This part joins a brace's shoe to its two ankle hinges. Datum on the foot bed; x forward, z up, mm. The bed falls 2.5° toward the toe; the hinges stand upright.
- Hinge axis along y at x=-2.8, z=64.9; hinge centres at y=±55.
- Each hinge body is a fork 5.5 wide, open below a roof 9 above the axis. Its 8 mm pivot runs in a bush of 10 mm outside diameter, which stands 0.5 proud at both ends.
- In each fork two flat-ended 6.6 mm stop pins stand 11.5 ahead of and behind the axis, splayed 2° outward going up. Upright, they end 2 below the axis. The part must push them up through 25° of swing each way.
- A 3 mm plastic foot plate lies above, underside at z=-3, ending at x=158. It must carry no ankle moment. Four 4 mm rivets hold it to the part, through 4.2 mm holes at x, y = (-7, ±29), (132, -8.4) and (147, -9.5).
- 65 N m, shared by the hinges; cycled every step.
- Sweat and disinfectant. 120 a year.

Each stop pin pushes with 32.5 N m / 11.3 mm = 2,900 N on a narrow edge, so the steel must be hard as well as stainless: 420 at 48 HRC. It is laser-cut from 5 mm sheet, bent to a U, drilled and milled while soft, then hardened. Both bush seats are ground in line afterwards, as hardening moves them.

Above the bends the arms are milled to 4 mm on their inner faces. With the bush's two 0.5 mm ends, that leaves 0.5 mm of play in the fork. Each shoulder is crowned at 6 mm radius, so the pin's flat end meets it along a line wherever it acts as a stop. The arms are set 2.5° to the bed, which puts the shoulders level when the shoe stands.

A plate runs forward to x = 155 and takes the moment off the plastic. It is 70 mm wide at its root, 38 at the waist and 13 at the tip. 65 N m is about 410 N at the tip, which at the waist gives 410 x 121/158 = 314 MPa. Its rivet holes lie near the tip and in the cross bar, clear of the waist.

The model, in build123d:

```python
"""Stirrup. On the foot bed. Its shoulders are level when the shoe stands."""

import math
from build123d import *

OUTER, INNER = -1, 1
SIDES = (OUTER, INNER)
ANKLE_Z = 90
RIVET_HOLE = 4.2
BUSH_D = 10
LEAD_IN = 0.3
STIRRUP_OUT, STIRRUP_T, STIRRUP_R = 55, 5, 8
ARM_T, ARM_FROM, ARM_RUNOUT = 4, 8, 2  # above the foot bed the arms are milled thinner on their inner faces, to suit the forks
ARM_IN, ARM_OUT = STIRRUP_OUT - ARM_T / 2, STIRRUP_OUT + ARM_T / 2
TONGUE_R, SHOULDER, NECK_W, NECK_DOWN, STIRRUP_W = 7.5, 14.4, 20, 15, 29
CROWN, CROWN_R, CROWN_ROOT = Vector(11, -8), 6, 1  # each shoulder is crowned, and meets its pin's flat end along a line
SHANK_PLATE_END, SHANK_PLATE_ASIDE = 155, -10  # it reaches the ball of the foot
SHANK_PLATE_WIDE, SHANK_PLATE_R, SHANK_PLATE_FLARE = (70, 38, 13), (16, 48, 5.5), 22  # at its root, its waist and its tip; the flare's length
HEEL_BAY, HEEL_BAY_R = 15, 24  # the cross bar's rear edge is cut away where it carries nothing
STIRRUP_RIVETS = [(-7, -29), (-7, 29), (132, -8.4), (147, -9.5)]
BED_Z, BED_SLOPE = 25, 2.5
FOOT_PLATE_T = 3


def polar(r, degrees):
    return Vector(r * math.cos(math.radians(degrees)), r * math.sin(math.radians(degrees)))


class Run:
    """The middle line of a bent strip in the XY plane. A step is a straight length, or (radius, degrees to the left)."""

    def __init__(self, start, heading, steps):
        self.legs, self.length, point = [], 0, Vector(start)
        for step in steps:
            radius, turn = step if isinstance(step, tuple) else (0, 0)
            size = radius * math.radians(abs(turn)) if turn else step
            self.legs.append((self.length, size, point, heading, math.copysign(radius, turn)))
            self.length += size
            point, heading = self.at(self.length), heading + turn

    @classmethod
    def round_arcs(cls, arcs, first, last, lead, tail):
        """Taut round (centre, radius) arcs, a negative radius to the right, between two headings and two straight ends."""
        heading, steps = first, [lead] * bool(lead)
        for (a, ra), after in zip(arcs, [*arcs[1:], None]):
            new, straight = last, tail
            if after:
                gap = Vector(after[0]) - Vector(a)
                new = math.degrees(math.atan2(gap.Y, gap.X) - math.asin((after[1] - ra) / gap.length))
                straight = math.sqrt(gap.length**2 - (after[1] - ra) ** 2)
            hand = math.copysign(1, ra)
            steps += [(abs(ra), hand * ((hand * (new - heading)) % 360))] + [straight] * bool(straight)
            heading = new
        return cls(Vector(arcs[0][0]) - polar(arcs[0][1], first + 90) - polar(lead, first), first, steps)

    def leg(self, s):
        return next((leg for leg in reversed(self.legs) if leg[0] <= s), self.legs[0])

    def heading(self, s):
        start, _, _, heading, radius = self.leg(s)
        return heading + (math.degrees((s - start) / radius) if radius else 0)

    def at(self, s, left=0, z=0):
        start, _, point, heading, radius = self.leg(s)
        way = polar(radius, heading + 90) - polar(radius, self.heading(s) + 90) if radius else polar(s - start, heading)
        return point + way + polar(left, self.heading(s) + 90) + Vector(0, 0, z)

    def plane(self, s, left=0, z=0):
        """Tangent to the strip, its normal to the right."""
        return Plane(self.at(s, left, z), polar(1, self.heading(s)), polar(1, self.heading(s) - 90))

    def section(self, thick, first=0, last=None):
        last = self.length if last is None else last
        with BuildSketch() as sketch:
            with BuildLine():
                for left in (thick / 2, -thick / 2):
                    for start, size, _, _, radius in self.legs:
                        a, b = max(start, first), min(start + size, last)
                        if b - a > 1e-6 and radius:
                            ThreePointArc(self.at(a, left), self.at((a + b) / 2, left), self.at(b, left))
                        elif b - a > 1e-6:
                            Line(self.at(a, left), self.at(b, left))
                for end in (first, last):
                    Line(self.at(end, thick / 2), self.at(end, -thick / 2))
            make_face()
        return sketch.sketch

    def trim(self, thick, edges, pitch=4.5):
        """What stays of the strip if edges(s) gives its lower and upper edge."""
        count, frames = round(self.length / pitch), []
        for k in range(count + 1):
            s = (self.length + 1) * k / count - 0.5
            low, high = edges(s)
            frames.append(Wire.make_polygon([self.at(s, left, z) for left, z in ((-thick, low), (thick, low), (thick, high), (-thick, high))]))
        return Solid.make_loft(frames)


def near(shapes, *points):
    return [shapes.sort_by_distance(point)[0] for point in points]


BED = Pos(0, 0, BED_Z) * Rot(0, BED_SLOPE, 0)
PIVOT_ON_BED = (BED.inverse() * Pos(0, 0, ANKLE_Z)).position
STIRRUP_Z = -FOOT_PLATE_T - STIRRUP_T
FLARE_UP = STIRRUP_T + STIRRUP_R + 1  # the arms keep their full width through the bends
BEND_FROM = ARM_OUT - STIRRUP_T - STIRRUP_R


def stirrup_run():
    """Seen from the front: x across the foot, y up from the foot bed."""
    radius, top, out = STIRRUP_R + STIRRUP_T / 2, PIVOT_ON_BED.Z + TONGUE_R + 1, ARM_OUT - STIRRUP_T / 2
    arm = top - STIRRUP_Z - STIRRUP_T / 2 - radius
    return Run((-out, top), 270, [arm, (radius, 90), 2 * (out - radius), (radius, 90), arm])


def stirrup_plan():
    """The shank plate flares into the cross bar, which takes its moment in torsion; it tapers as that moment falls toward the ball of the foot."""
    front = PIVOT_ON_BED.X + STIRRUP_W / 2
    long = SHANK_PLATE_END - front
    root, waist, tip = ([(front + x, SHANK_PLATE_ASIDE * x / long + side * wide / 2) for side in SIDES] for x, wide in zip((0, SHANK_PLATE_FLARE, long), SHANK_PLATE_WIDE))
    with BuildSketch() as plan:
        with Locations((PIVOT_ON_BED.X, 0)):
            Rectangle(STIRRUP_W, 2 * ARM_OUT)
        Polygon(root[0], waist[0], *tip, waist[1], root[1], align=None)
        for corners, radius in zip((root, waist, tip), SHANK_PLATE_R):
            fillet(near(plan.vertices(), *corners), radius)
        with Locations((front - STIRRUP_W + HEEL_BAY - HEEL_BAY_R, 0)):
            Circle(HEEL_BAY_R, mode=Mode.SUBTRACT)
        fillet(plan.vertices().group_by(Axis.X)[0].filter_by_position(Axis.Y, -HEEL_BAY_R, HEEL_BAY_R), STIRRUP_T)
    return plan.sketch


def stirrup_arm():
    """Seen from the side, about the pivot: the tongue between two crowned shoulders, the neck, and the flare down to the foot plate."""
    a, b, c = TONGUE_R + CROWN_ROOT, CROWN_R + CROWN_ROOT, CROWN.length
    root = CROWN.rotate(Axis.Z, math.degrees(math.acos((a * a + c * c - b * b) / (2 * a * c)))) * (a / c)
    tongue, inside = root * (TONGUE_R / a), CROWN + (root - CROWN) * (CROWN_R / b)
    corner = Vector(SHOULDER, CROWN.Y + math.sqrt(CROWN_R**2 - (SHOULDER - CROWN.X) ** 2))
    cheek, neck, bottom = Vector(SHOULDER, -5.5), Vector(NECK_W / 2, -NECK_DOWN), STIRRUP_Z - PIVOT_ON_BED.Z
    foot = [Vector(way * STIRRUP_W / 2, bottom + up).rotate(Axis.Z, -BED_SLOPE) for way, ups in ((1, (FLARE_UP, 0)), (-1, (0, FLARE_UP))) for up in ups]
    with BuildSketch() as arm:
        with BuildLine():
            RadiusArc((0, TONGUE_R), tongue, TONGUE_R)
            RadiusArc(tongue, inside, -CROWN_ROOT)
            RadiusArc(inside, corner, CROWN_R)
            Polyline(corner, cheek, neck)
            mirror(about=Plane.YZ)
            Polyline(neck, *foot, (-neck.X, neck.Y))
        make_face()
        for point, radius in ((neck, 15), (cheek, 4)):
            fillet(near(arm.vertices(), point, (-point.X, point.Y)), radius)
        Circle(BUSH_D / 2, mode=Mode.SUBTRACT)
    return arm.sketch


def stirrup_blank():
    """As cut and bent, in one thickness."""
    with BuildPart() as blank:
        extrude(Plane.YZ * stirrup_run().section(STIRRUP_T), SHANK_PLATE_END, both=True)
        with BuildSketch(Plane.XZ):
            with Locations(Pos(PIVOT_ON_BED.X, PIVOT_ON_BED.Z) * Rot(0, 0, BED_SLOPE)):
                add(stirrup_arm())
        extrude(amount=2 * STIRRUP_OUT, both=True, mode=Mode.INTERSECT)
        Box(4 * STIRRUP_W, 2 * BEND_FROM, 4 * STIRRUP_T, mode=Mode.SUBTRACT)
        with BuildSketch(Plane.XY.offset(STIRRUP_Z)):
            add(stirrup_plan())
            Rectangle(2 * SHANK_PLATE_END, 2 * BEND_FROM, mode=Mode.INTERSECT)
            with Locations(STIRRUP_RIVETS):
                Circle(RIVET_HOLE / 2, mode=Mode.SUBTRACT)
        extrude(amount=STIRRUP_T)
    return blank.part


with BuildPart() as stirrup:
    add(stirrup_blank())
    with BuildSketch(Plane.YZ):
        with Locations((0, ARM_FROM)):
            RectangleRounded(2 * ARM_IN, ANKLE_Z, ARM_RUNOUT, align=(Align.CENTER, Align.MIN))
    extrude(amount=STIRRUP_W, both=True, mode=Mode.SUBTRACT)
    chamfer(near(stirrup.edges(), *(PIVOT_ON_BED + Vector(0, side * ARM_OUT) for side in SIDES)), LEAD_IN)

result = stirrup.part
```
